Before each cut, the user of a dividing head locks its spindle with a lever. The lever must press one lug of a slit ring, which then grips the spindle's drum.

- All depths are from the body's left face. The hole is 10.1 mm wide to 8 mm depth, then M8 through to the inside.
- The lug's face lies at 30.5 mm depth.
- The lever should meet the lug within about 100° from free. An adjustable screw behind the other lug sets the angle at which it comes tight.
- The handle has an M6 stud 9 mm long and reaches 35 mm beyond it. Fingers must fit between handle and body.
- The hand gives 60 N at the handle's end, and about 2.5 kN is wanted at the lug.
- It is worked many times a day, in oil and chips.
- Yearly quantity: 1,500.

About 2.5 kN is wanted from a 60 N hand, so the shaft is itself the screw. The handle's end stands 40 mm from the axis, which gives 2.4 Nm. With friction of 0.12 at thread and tip, I expect that to yield the force; it is still to be tested.

The M8 thread ends 30.15 mm deep, so the tip stands 0.35 mm off the lug when free. At 1.25 mm pitch, 100° closes that gap. A 1.5 mm chamfer leaves a 5 mm flat on the tip, where 2500 N / 19.6 mm² is 127 MPa. C45 carries this, and the shaft is turned from it and blackened.

A 10 mm neck runs 6 mm into the wide part of the hole and takes the handle's side pull off the thread. The 2 mm left beyond it allows further screwing in. Between neck and thread, a 6.2 mm relief is the thinnest section, with 51 MPa of torsion.

The 18 mm head has a 20° cone, with the M6 hole square to it. This leans the handle outward and gives the fingers room.

CAD program (FreeCAD, mm):

```python
"""Lock shaft."""

import math
import FreeCAD as App
import Part
from FreeCAD import Vector

PITCH = {3: 0.5, 4: 0.7, 5: 0.8, 6: 1, 8: 1.25, 10: 1.5, 12: 1.75}
Z = Vector(0, 0, 1)


def polar(r, angle):
    return r * math.cos(math.radians(angle)), r * math.sin(math.radians(angle))


SIDE = 45.5
HEAD_D = 18
HEAD_L = 17
HEAD_CONE = 11
HEAD_SLOPE = 20
NECK = 10
HANDLE_THREAD = 6
HANDLE_STUD = 9
LOCK_HEAD = 8
LOCK_RISE = -15
LOCK_THREAD, LOCK_SWING, LOCK_NECK = 8, 100, -6
LUG_X = 15
LOCK_TIP = LUG_X - SIDE + PITCH[LOCK_THREAD] * LOCK_SWING / 360


def handle_seat(head_z, rise):
    """Where a handle stands on a lever's cone."""
    way, along = Vector(*polar(1, 270 - rise), 0), 4.5
    slope = math.radians(HEAD_SLOPE)
    at = way * (HEAD_D / 2 - along * math.tan(slope)) + Z * (head_z + HEAD_L - HEAD_CONE + along)
    return at, way * math.cos(slope) + Z * math.sin(slope)


def handle_hole(head_z, rise):
    at, out = handle_seat(head_z, rise)
    pitch = PITCH[HANDLE_THREAD]
    depth = HANDLE_STUD + 1.5
    over = 1  # start clear of the cone
    start = at + out * over
    thread = Part.makeCylinder(HANDLE_THREAD / 2, depth + over, start, -out)
    drill = Part.makeCylinder((HANDLE_THREAD - pitch) / 2, depth + 2 * pitch + over, start, -out)
    return thread, drill


def lever_head(z):
    return [
        (NECK, z),
        (HEAD_D, z, 1),
        (HEAD_D, z + HEAD_L - HEAD_CONE),
        (HEAD_D - 2 * HEAD_CONE * math.tan(math.radians(HEAD_SLOPE)), z + HEAD_L, 0.4),
        (0, z + HEAD_L),
    ]


def groove(d, floor, z, width, beyond):
    return [(d, z), (floor, z), (floor, z + width), (beyond, z + width)]


LOCK_RELIEF = (6.2, LOCK_NECK - 2.65, 2.65)
LOCK_SHAFT = [(0, LOCK_TIP), (LOCK_THREAD, LOCK_TIP, 1.5), *groove(LOCK_THREAD, *LOCK_RELIEF, NECK), *lever_head(LOCK_HEAD)]


def section(profile):
    """Half section from (diameter, z, chamfer) corners."""
    corners = [Vector(p[0] / 2, 0, p[1]) for p in profile]
    points = []
    for i, p in enumerate(profile):
        corner = corners[i]
        if len(p) > 2:
            for neighbour in (corners[i - 1], corners[i + 1]):
                points.append(corner + (neighbour - corner).normalize() * p[2])
        else:
            points.append(corner)
    return Part.Face(Part.makePolygon(points + [points[0]]))


def turned(profile):
    return section(profile).revolve(Vector(0, 0, 0), Z, 360)


result = turned(LOCK_SHAFT)
for hole in handle_hole(LOCK_HEAD, LOCK_RISE):
    result = result.cut(hole)

Part.show(result)
```
